On top of a wafer pre-aligner's drive box stands a low deck, which covers the box's holes for the lift pins and the spindle's slot. This part is its front and right side and carries three corners of the lid.

Positions are x/y in mm from the middle of the top plate's upper face, y rearward. The lid's underside lies 16.8 up. Its outline runs from x -66 to 114.9 and y -108 to 4.8, and its M4 screws come down at -58.5/-98.5, 107/-98.5 and 107/-5.

A second wall closes the left and rear. Its left side fills x -66 to -64.8 as far as the front; its rear side ends at x 113.5. The top plate has M3 threads at -27/-100 and 107/-32.5, and a 12 mm hole for a lift pin at -28/-89 that must stay open. A side cover stands at x 115.

It sees hands and wiping only. Make 300 a year.

Front and right side in one piece save a joint at the corner. I laser-cut the wall from 1.2 mm DC01, bend the corner first, then the tabs and feet with short punches, and finish it with brushing and nickel.

It is 16.8 mm high. At the two ends it meets the other wall with 0.2 mm of air, so neither pushes the other out of square.

Three tabs bend inward at the top and carry the lid. Each has a 5.4 mm hole for an M4 clinch nut, since 1.2 mm of sheet would hold less than two turns of thread. They reach 16 mm from the wall's middle, and the right-hand ones widen from 10 to 14 mm past the bend, to leave sheet all round the nut.

Two feet bend inward at the bottom. The right one reaches 13 mm. The front one stops at 12 mm, at y -95.4, because the pin's hole begins at -95; 1 mm more would cover its rim.

The part in build123d (millimetres):

```python
"""Deck front wall. Front and right wall of the deck. Origin in the middle of the top plate's face."""

import math
from build123d import *

UP = (0, 0, 1)
DOWN = (0, 0, -1)
LEFT = (-1, 0, 0)
REAR = (0, 1, 0)
SIDES = (1, -1)


def span(size, middle=0):
    return middle - size / 2, middle + size / 2


def on_z(z, points):
    return [(x, y, z) for x, y in points]


CLEAR = {2: 2.4, 2.5: 2.9, 3: 3.4, 4: 4.5, 5: 5.5, 6: 6.6}
CLINCH = {3: (4.2, 6.3, 1.5), 4: (5.4, 7.9, 2)}  # shank, body, height
TOP_Z = 165
SKIN = 1.2
RELIEF = 2
GAP = 0.2
DECK_X = (-66, 114.9)
DECK_Y = (-108, 4.8)
DECK_TOP = 183
DECK_SCREW_X, DECK_SCREW_Y = (-58.5, 107), (-98.5, -5)
DECK_SCREWS = [(x, y) for x in DECK_SCREW_X for y in DECK_SCREW_Y]
DECK_FEET = {"front": (-27, -100), "left": (-58, -32.5), "right": (107, -32.5), "rear": (88, -3)}
TAB_W, TAB_REACH, FRONT_FOOT = 10, 13, (14, 12)
NUT_TAB_REACH, NUT_PAD = 16, 14  # room round an M4 clinch nut


def seat(at, out, x_dir=None):
    """The place of a part whose own z axis points along out."""
    return Plane(origin=at, z_dir=out, x_dir=x_dir).location


def boss(points, along, d, length, mode=Mode.ADD):
    with Locations(*[seat(p, along) for p in points]):
        Cylinder(d / 2, length, align=(Align.CENTER, Align.CENTER, Align.MIN), mode=mode)


def bore(points, along, d, depth):
    """Through holes, or flat-bottomed ones."""
    boss(points, along, d, depth, Mode.SUBTRACT)


def prism(section, axis, limits, mode=Mode.ADD):
    """Extrudes a section between two coordinates. It is drawn in y, z for "X"; x, z for "Y"; x, y for "Z"."""
    low, high = sorted(limits)
    plane = {"X": Plane.YZ.offset(low), "Y": Plane.XZ.offset(-high), "Z": Plane.XY.offset(low)}[axis]
    extrude(plane * section, amount=high - low, dir=plane.z_dir, mode=mode)


def rectangle(u, v, radius=0, corner=0):
    with BuildSketch() as section:
        with Locations((sum(u) / 2, sum(v) / 2)):
            Rectangle(abs(u[1] - u[0]), abs(v[1] - v[0]))
        if radius:
            fillet(section.vertices(), radius)
        if corner:
            chamfer(section.vertices(), corner)
    return section.sketch


def folded(points, t):
    """The section of a sheet whose middle runs through points; every bend has an inside radius of t."""
    points = [Vector(p) for p in points]
    ways = [(b - a).normalized() for a, b in zip(points, points[1:])]
    with BuildSketch() as section:
        with BuildLine():
            ends = []
            for side in SIDES:
                offs = [Vector(-w.Y, w.X) * (side * t / 2) for w in ways]
                here = start = points[0] + offs[0]
                for corner, a, b, off_a, off_b in zip(points[1:], ways, ways[1:], offs, offs[1:]):
                    back = 1.5 * t * math.tan(math.radians(a.get_angle(b)) / 2)
                    Line(here, corner - a * back + off_a)
                    here = corner + b * back + off_b
                    TangentArc(corner - a * back + off_a, here, tangent=a)
                Line(here, points[-1] + offs[-1])
                ends.append((start, points[-1] + offs[-1]))
            for a, b in zip(*ends):
                Line(a, b)
        make_face()
    return section.sketch


def tab(at, toward_edge, along, width=TAB_W, reach=TAB_REACH, pad=0, t=SKIN):
    """A tab bent square from the edge of a cover's wall, between two reliefs. at: where the middles of wall and tab cross; pad: its width past the bend."""
    plane = Plane(origin=at, x_dir=along, z_dir=Vector(along).cross(Vector(toward_edge)))
    root = 2 * t  # the reliefs reach half a thickness past the bend
    extrude(plane * rectangle(span(t), span(2 * root)), amount=width / 2 + RELIEF, both=True, mode=Mode.SUBTRACT)
    extrude(plane * folded([(0, -root), (0, 0), (reach, 0)], t), amount=width / 2, both=True)
    if pad:
        extrude(plane * rectangle((root + t, reach), span(t)), amount=pad / 2, both=True)


DECK_WALL_H = DECK_TOP - SKIN - TOP_Z
DECK_RIGHT = DECK_X[1] - SKIN / 2
DECK_FRONT = DECK_Y[0] + SKIN / 2
FRONT_WALL_NUTS = [p for p in DECK_SCREWS if p != (DECK_SCREW_X[0], DECK_SCREW_Y[1])]

high, low, end = DECK_WALL_H - SKIN / 2, SKIN / 2, DECK_X[0] + SKIN + GAP
with BuildPart() as wall:
    prism(folded([(end, DECK_FRONT), (DECK_RIGHT, DECK_FRONT), (DECK_RIGHT, DECK_Y[1])], SKIN), "Z", (0, DECK_WALL_H))
    tab((DECK_SCREW_X[0], DECK_FRONT, high), UP, REAR, 2 * (DECK_SCREW_X[0] - end), NUT_TAB_REACH)
    for y in DECK_SCREW_Y:
        tab((DECK_RIGHT, y, high), UP, LEFT, reach=NUT_TAB_REACH, pad=NUT_PAD)
    tab((DECK_FEET["front"][0], DECK_FRONT, low), DOWN, REAR, *FRONT_FOOT)
    tab((DECK_RIGHT, DECK_FEET["right"][1], low), DOWN, LEFT)
    bore(on_z(DECK_WALL_H, FRONT_WALL_NUTS), DOWN, CLINCH[4][0], SKIN)
    bore(on_z(0, [DECK_FEET["front"], DECK_FEET["right"]]), UP, CLEAR[3], SKIN)

result = wall.part
```
